A standing wheelchair lowers two small front wheels before its user stands. An electric actuator turns their common cross shaft, and this part passes the actuator's force to the shaft.

- Shaft side: a steel hub, 40 mm in diameter and 26 mm long, which is pinned to the shaft. The full torque goes into it. Its left end is flush with this part, and with the wheels down its cross hole lies level, from front to rear. That hole is 8 mm wide, and its centre is 9 mm from the hub's right end.
- Actuator side: a forked eye with a 10 mm pin, a slot 8.4 mm wide and an outer radius of 13 mm. Its neck, 26 mm wide, rises nearly upright to the actuator.
- With the wheels down, the pin lies 40 mm behind and 12 mm above the shaft's centre.
- The actuator pulls the wheels down and pushes them up with up to 4 kN, and holds up to 8 kN.
- The shaft turns 32°; the fork must not touch the hub.
- Outdoor use, with splashes and grit.
- 1,000 a year.

The pin sits √(40² + 12²) = 41.8 mm from the shaft, so 8 kN can put 334 N m into the hub. A flat plate does this; nothing needs a bend.

I cut it by laser from 8 mm S355. Powder coat adds about 0.08 mm to each face, which leaves 8.4 − 8 − 0.16 = 0.24 mm in the fork's slot. Hot-rolled sheet can run 0.3 mm over its size, so I take only sheet that measures 8.1 mm or less. The outline is two circles joined by tangents. Around the hub the radius is 27 mm. The fork straddles the plate and clears the hub by 41.8 − 20 − 13 = 8.8 mm with the wheels down. With them up, the pin lies 11 mm below the shaft's centre and the fork's neck stands beside the hub, its middle line 40.1 mm from that centre. That leaves 40.1 − 20 − 13 = 7.1 mm, room for a weld with 4 mm legs. Larger legs would reach the hub's cross hole, whose edge is 26 − 8 − 9 − 4 = 5 mm from the plate. The weld's throat is 2.8 mm, so 334 N m loads it with 334,000 / (20 × 2π × 20 × 2.8) = 47 MPa, which is low. Around the pin the radius is 12 mm, leaving 7 mm of steel.

Pin pressure is 8,000 / (10 × 8) = 100 MPa, and tearing out the eye needs 8,000 / (2 × 7 × 8) = 71 MPa. Both are low for S355.

The hub hole is 40.2 mm, so the hub drops in and centres itself for a weld all round. A jig holds its left end flush with the plate and its cross hole turned arctan(12 / 40) = 16.7° from the line between hub and pin hole, as the brief gives them. The pin hole is reamed to 10 mm. Powder coat follows welding, with the pin hole, the hub's bore and its cross hole plugged; a coat in them would keep the pins and the shaft out.

CAD program (CadQuery, mm):

```python
"""Support lever."""

import math
import cadquery as cq

PLATE = 8  # thickness
HEAVY_HUB_D = 40
HUB_BOSS = 27
WELD_PLAY = 0.2
PIN = 10
EYE = 13
SUPPORT_LEVER = (40, 12)

ORIGIN = (0, 0)


def on(center, r, angle):
    return center[0] + r * math.cos(angle), center[1] + r * math.sin(angle)


def lever_to(tip, d, tip_r, hub):
    heading = math.atan2(tip[1], tip[0])
    # the straight sides touch both circles at this angle either side of the heading
    spread = math.acos((HUB_BOSS - tip_r) / math.hypot(*tip))
    return (
        cq.Workplane("XY")
        .moveTo(*on(ORIGIN, HUB_BOSS, heading + spread))
        .threePointArc(
            on(ORIGIN, HUB_BOSS, heading + math.pi),
            on(ORIGIN, HUB_BOSS, heading - spread),
        )
        .lineTo(*on(tip, tip_r, heading - spread))
        .threePointArc(on(tip, tip_r, heading), on(tip, tip_r, heading + spread))
        .close()
        .extrude(PLATE)
        .cut(cq.Workplane("XY").circle((hub + WELD_PLAY) / 2).extrude(PLATE))
        .cut(cq.Workplane("XY").center(*tip).circle(d / 2).extrude(PLATE))
    )


result = lever_to(SUPPORT_LEVER, PIN, EYE - 1, HEAVY_HUB_D)
```
